- Job: hold down the bearing at the foot of a vertical lead screw, which pulls upward when the machine presses on pipette tips.
- Bearing: 26 mm outside and 12 mm high; its inner ring, 15 mm across, turns with the screw. Its top face is the datum, level with the floor of a recess in an aluminium block; 14 mm of block lie below.
- Above: a spacer 14 mm across turns on the screw, and a pulley 37 mm across begins at 6.5 mm. It hides everything under it.
- Screw, pulley, this part and the bearing arrive as one assembly from above. After that, tools reach only from below, and the bearing must still be drawn into its seat.
- Upward load: 1.65 kN at the motor's peak.
- Room: 46 mm across, 6 mm high.
- 300 a year, indoors.

Since the pulley covers all but its rim, the retainer can't be screwed from above. It is a ring with four M4 threads of its own. Screws come up through the block and pull it down. They are M4 x 18 and reach only 18 - 14 = 4 mm past the datum, so they can't catch the ring while the bearing still stands 12 mm high at the mouth of its seat. Four M4 threaded rods, 40 mm long, are therefore screwed 4.7 mm into the ring, flush with its top, before the assembly is lowered. Nuts under the block draw the bearing home, and the screws then replace the rods one by one.

The bore is 21 mm: it clears the turning inner ring and spacer. Round it, a land 25.5 mm across and 0.3 mm proud stands on the outer ring, 2.25 mm wide. That land carries 1650/164 = 10 MPa. The threads sit on a 34.5 mm circle, outside the bearing, and each takes 1650/4 = 412 N, or 47 MPa in an M4 screw.

A flat ring wouldn't surely clamp the bearing. The recess's floor is level with the bearing's top, and a bearing of this size may be 0.12 mm under its nominal height: a flat ring then lands on the block, and the bearing can lift by that much when the machine presses. The land stands 0.3 mm proud for this, so that the ring bears on the bearing alone; the screws still catch 4 - 0.3 = 3.7 mm of thread. They are tightened to 1 N m, about 1.25 kN each, which is three times their share of the pull. This tightening, more than the pull, then sets the stresses: 4 x 1250/164 = 30 MPa on the land, which is little for steel, and 1250/8.78 = 142 MPa in a screw, where A2-70 yields at 450 MPa.

The screws pull 5.6 mm outside the middle of the land, so the ring also bends: 5000 x 5.6/2π = 4460 N mm, or about 173 MPa at a threaded hole, where 7 x 4.7 mm of section is left and 303 yields at about 240 MPa. The rim dips by some 0.03 mm. Over the lowest bearing that leaves 0.3 - 0.12 - 0.03 = 0.15 mm above the block, for errors in the depth of the seat.

The ring is 43 mm across and 5 mm thick, which stays under the pulley and gives the threads their depth, 4.7 mm. I choose stainless 303 over aluminium because threads this short must hold the screw's whole pull. The ring and its land are turned from bar, then drilled and tapped.

The model, in CadQuery:

```python
"""Bearing retainer."""

import cadquery as cq

BLOCK_Z = (35, 54)
THRUST_Z = (37, 49)
RETAINER_D = 43
RETAINER_BORE = 21
RETAINER_LAND = (25.5, 0.3)  # across, high: it alone bears, on the bearing's outer ring, and the rest stays clear of the block
RETAINER_PCD = 34.5
RETAINER_SCREWS = (4, 4)  # M4, count

t = BLOCK_Z[1] - THRUST_Z[1]
land, proud = RETAINER_LAND
d, count = RETAINER_SCREWS

retainer = (
    cq.Workplane("XZ")
    .polyline([
        (RETAINER_BORE / 2, 0),
        (land / 2, 0),
        (land / 2, proud),
        ((RETAINER_D - 1) / 2, proud),
        (RETAINER_D / 2, proud + 0.5),
        (RETAINER_D / 2, t - 0.5),
        ((RETAINER_D - 1) / 2, t),
        (RETAINER_BORE / 2, t),
    ])
    .close()
    .revolve(360, (0, 0, 0), (0, 1, 0))
    .faces(">Z")
    .workplane(origin=(0, 0, 0))
    .polarArray(RETAINER_PCD / 2, 45, 360, count)
    .hole(d)
)

result = retainer
```
